Please draw the lid for the electronics box at the back of a one-unit rack console. It keeps fingers and dropped screws out of a mains supply, has to be bonded to earth, and comes off for service.

Datum: centre line, front face of the rack ears, underside of the ears. The box's top edges lie at 41.6 mm height. It has M3 threads in its top lips at x ±195.8, 506 mm back. Its rear wall runs from 678.5 to 680 mm back and out to x ±213.5, with 3.4 mm holes at x ±209.2, 21.8 mm up; screws enter there from behind. Box sides are at x ±202.5 and the rack rails' inner faces at x ±217.

In front, the drawer's hood ends at 494 mm. Screw heads included, stay below 44 mm height. No load but handling; dry room; 2,000 a year.

There are 2.4 mm between the box and the height limit, for sheet and screw heads together. A 1 mm DC01 sheet with 0.8 mm heads ends at 43.4 mm.

The plate is 427 mm wide, past the box's sides, so it also covers the gaps beside them and stays 3.5 mm off each rail. Its front edge stops 2 mm behind the hood.

At the rear, two tabs 8.6 mm wide bend down inside the ends of the box's rear wall. Each has a drawn collar tapped M3, 2.1 mm deep with the sheet, so the rear screws need no loose nuts. Toothed washers under those screws make the earth contact. Between the tabs the sheet runs on to 680 mm and covers the wall's top edge.

The piece is turret-punched, which also forms the collars, then bent and powder-coated with the threads masked.

The part in OpenSCAD (millimetres):

```openscad
// Cover. A plain lid; two tabs reach down inside the ends of the case's rear wall.

$fn = 96;

RACK_H = 43.6;
MID = RACK_H / 2;
TOP = 42.6;
SHEET = 1;
M3_CLEAR = 3.4;
COLLAR = 1.1;
CASE_T = 1.5;
COVER_X = 213.5;
REAR = 680;
PANEL_Y = REAR - CASE_T;
SEAM = 495;
REAR_SCREW_X = 209.2;
SIDES = [-1, 1];
COVER_SCREWS = [for (s = SIDES) [s * 195.8, SEAM + 11]];
COVER_TAPS = [for (s = SIDES) [s * REAR_SCREW_X, 0]];

tab = 2 * REAR_SCREW_X - COVER_X;
bend = 2 * SHEET;  // outside radius
eps = 0.01;

function bend_point(r, a) =
    [PANEL_Y - bend + r * cos(a), TOP - bend + r * sin(a)];

// One end of the lid, bent down into its tab
module end() {
    step = 360 / $fn;
    translate([tab, 0, 0])
        rotate([90, 0, 90])
            linear_extrude(COVER_X - tab)
                polygon(concat(
                    [[PANEL_Y, MID - 6]],
                    [for (a = [0 : step : 90]) bend_point(bend, a)],
                    [[SEAM + 1, TOP], [SEAM + 1, TOP - SHEET]],
                    [for (a = [90 : -step : 0]) bend_point(bend - SHEET, a)],
                    [[PANEL_Y - SHEET, MID - 6]]
                ));
}

// Half the lid, notched beside the tab, then mirrored
module half_cover() {
    translate([0, 0, TOP - SHEET])
        linear_extrude(SHEET)
            polygon([
                [-eps, SEAM + 1],
                [tab + eps, SEAM + 1],
                [tab + eps, PANEL_Y - 3],
                [tab - 2, PANEL_Y - 3],
                [tab - 2, REAR],
                [-eps, REAR],
            ]);
    end();
}

module cover() {
    half_cover();
    mirror([1, 0, 0]) half_cover();
}

module screw_holes() {
    for (p = COVER_SCREWS)
        translate([p.x, p.y, TOP])
            cylinder(h = 8, d = M3_CLEAR, center = true);
}

// Drawn collars, tapped M3.
module taps() {
    translate([0, PANEL_Y - SHEET, MID])
        rotate([90, 0, 0])
            for (p = COVER_TAPS)
                translate(p) children();
}

module collars() {
    taps()
        translate([0, 0, -eps])
            cylinder(h = COLLAR + eps, d = 3 + SHEET);
}

module tap_holes() {
    taps() cylinder(h = 4, d = 3, center = true);
}

difference() {
    union() {
        cover();
        collars();
    }
    screw_holes();
    tap_holes();
}
```
